Design the conductor that brings current from a terminal in a furnace's cool base to the upper end of its heater winding. Heights are from the underside of the ceramic pot that carries the winding.

- Current: 8.1 A at 230 V.
- Upper end: held in a blind, level hole in the pot, 3.5 mm wide and 11.5 mm deep, at 137.3 mm. Its mouth is 18 mm from the conductor's upright line.
- Heater wire: 1.1 mm, iron-chromium-aluminium. Its last 9 mm runs outward just under the hole's axis, starting at the pot, and is to be joined there.
- Upright part: inside an alumina sheath of 3.5 mm bore, from 133.6 mm down to -68.4 mm. The sheath is slid on from below after the winding is joined.
- Lower end: an M3 ring lug, 1.6 mm thick, below the sheath. It should stay near 200 °C (estimate, to be measured).
- We need 3,000 a year.

This conductor has to survive at the winding and yet arrive cool at its lug. It is made of the heater wire's own alloy, which stands the heat and welds to it. Coolness comes from thickness: 3 mm rod has 7.4 times the wire's section. At 8.1 A it makes about 13 W/m (8.1² × 1.45 / 7.07) against the wire's 100, or some 3 W over its 242 mm.

The rod is bent once, to a 4.5 mm centreline radius. The hook measures 28.5 mm from the upright line, so 10.5 mm of it sits in the pot's hole. Between pot and bend, 13.5 mm stays straight, enough for the 9 mm weld.

The upright leg measures 215.7 mm from the hook's line and ends 10 mm below the sheath. Two M3 nuts, the lug and a spring washer take 7.2 mm of that. The thread is 14 mm long and runs on into the sheath, so the first nut can close up to it. Nothing on the leg is thicker than 3 mm, so the sheath slides on from below.

The part in OpenSCAD (millimetres):

```openscad
// Long lead. z = 0 is the hook's line, 137.3 mm above the pot's underside; the upright line is the z axis.

$fn = 96;

T = 1.2;
BASE_H = 100;
FOOT_H = 12;
PILLAR_L = 20;
PLATE_T = 1.5;
SPACER_L = 9;
FLOOR_H = 30;
FLOOR_SEAT = 6.5;
CARRIER_D = 103;
RIB_R = 41;
BLANKET = 12;
WIRE_D = 1.1;
COIL_PITCH = 2.2;
COIL_TURNS = 59;
COIL_GAP = 20;
LEAD_D = 3;
LEAD_BEND = 4.5;
LEAD_END = 10;
ANCHOR_Z = 3.5;
SHEATH_DROP = 12;
MID_Z = FOOT_H + T + BASE_H / 2;
DECK_Z = MID_Z + BASE_H / 2;
PLATE_Z = DECK_Z + PILLAR_L;
SHELL_Z = PLATE_Z + PLATE_T + SPACER_L;
HEARTH_Z = SHELL_Z + T + FLOOR_H;
CARRIER_Z = HEARTH_Z - FLOOR_SEAT;
SHEATH_Z = DECK_Z - T - SHEATH_DROP;
COIL_ANGLE = 360 * COIL_TURNS - COIL_GAP;
COIL_RISE = ANCHOR_Z + (LEAD_D + WIRE_D) / 2;
COIL_H = COIL_PITCH * COIL_ANGLE / 360;
LEAD_R = CARRIER_D / 2 + 1.5 * BLANKET;  // from the pot's axis to the upright line
LONG_ANCHOR_Z = 2 * COIL_RISE + COIL_H - ANCHOR_Z;  // of the long lead, on the carrier
drop = CARRIER_Z + LONG_ANCHOR_Z - SHEATH_Z + LEAD_END;
eps = 0.01;

module rod() {
    // the long run down
    translate([0, 0, -drop])
        cylinder(h = drop - LEAD_BEND + eps, d = LEAD_D);

    // the bend
    translate([-LEAD_BEND, 0, -LEAD_BEND])
        rotate([90, 0, 0])
            rotate_extrude(angle = 90)
                translate([LEAD_BEND, 0])
                    circle(d = LEAD_D);

    // the run into the pot's hole
    translate([RIB_R - LEAD_R, 0, 0])
        rotate([0, 90, 0])
            cylinder(h = LEAD_R - RIB_R - LEAD_BEND + eps, d = LEAD_D);
}

rod();
```
